- Joins a servo motor's shaft to a long drive tube on the same axis in a robot's elbow.
- Datum: the motor shaft's collar, z = 0, with z toward the tube.
- Motor shaft: 23.97 mm, up to z 47, with an 8 × 7 × 28 key centred at z 18.
- Tube: 24 mm outside, starts at z 52, with an equal key centred at z 71.
- Round it: a gear hub that turns independently, with a 40 mm bore up to z 92. The hub carries a lip seal for a 38 mm shaft at z 1 to 8.
- Torque: 12 N m without end, 30 N m at peak, reversing. Speed: 3,200 rpm, while the hub may turn the other way at 1,820.
- The motor's bearings must take no pressing force at assembly.
- Grease on one side of the seal.
- 1,000 a year.

The seal fixes the outside at 38 mm, which leaves 1 mm to the hub. The coupling is 88 mm long, so it holds 36 mm of the tube and ends 4 mm short of the bore's end.

Both ends are bored to 23.95 mm. That grips the motor shaft by 0.02 mm and the tube by 0.05 mm. The coupling is heated and shrunk on, so nothing is pressed against the motor's bearings. Between the bores a 4 mm shoulder of 19 mm bore sets the tube's place.

One 8 mm keyway is broached through the whole length and serves both keys. At peak a key carries 30 / 0.012 = 2,500 N on 20 × 3 mm, or 42 MPa. At the keyway's corners 3.2 mm of wall is left, so I use 42CrMo4.

The lip may rub at 5,020 rpm, which is 10 m/s. Its track is therefore induction hardened to 55 HRC and ground.

Left open, the keyway would let grease past the seal: it runs from end to end, with 0.3 mm left over each key, and the motor's bare collar does not seal its mouth. So once the coupling has cooled on shaft and tube, I have the keyway's last 3 mm, from z 85 to 88, filled with oil-resistant silicone sealant and wiped flush with the end. It cures for a day before the coupling goes into the hub.

CAD program (CadQuery, mm):

```python
"""J6 coupling."""

import cadquery as cq

LEAD_IN = 0.4
KEY_WIDTH, KEY_HEIGHT, KEY_SUNK = 8, 7, 4
MOTOR_COLLAR = 25
WRIST_MOTOR_X = 77
TUBE_OUTER, TUBE_START = 24, 154
TUBE_SEAT = 36
TUBE_STOP = 4

COUPLING_X = WRIST_MOTOR_X + MOTOR_COLLAR
COUPLING_LENGTH = TUBE_START + TUBE_SEAT - COUPLING_X
KEYWAY_REACH = TUBE_OUTER / 2 - KEY_SUNK + KEY_HEIGHT + 0.3

COUPLING, COUPLING_BORE = 38, TUBE_OUTER - 0.05  # shrunk on, so that the motor's bearings take no press force
SHOULDER_BORE = 19
END_CHAMFER = 1.5

outer, bore, shoulder = COUPLING / 2, COUPLING_BORE / 2, SHOULDER_BORE / 2
stop_top = COUPLING_LENGTH - TUBE_SEAT
stop_bottom = stop_top - TUBE_STOP

# The profile (radius, height)
COUPLING_PROFILE = [
    (bore + LEAD_IN, 0),
    (outer - LEAD_IN, 0),
    (outer, LEAD_IN),
    (outer, COUPLING_LENGTH - END_CHAMFER),
    (outer - END_CHAMFER, COUPLING_LENGTH),
    (bore + LEAD_IN, COUPLING_LENGTH),
    (bore, COUPLING_LENGTH - LEAD_IN),
    (bore, stop_top),
    (shoulder + LEAD_IN, stop_top),
    (shoulder, stop_top - LEAD_IN),
    (shoulder, stop_bottom + LEAD_IN),
    (shoulder + LEAD_IN, stop_bottom),
    (bore, stop_bottom),
    (bore, LEAD_IN),
]

coupling = cq.Workplane("XZ").polyline(COUPLING_PROFILE).close().revolve(360, (0, 0, 0), (0, 1, 0))

# filled with sealant beyond the tube's key, once shrunk on
keyway = cq.Workplane("XY").box(KEYWAY_REACH, KEY_WIDTH, COUPLING_LENGTH, centered=(False, True, False))

result = coupling.cut(keyway)
```
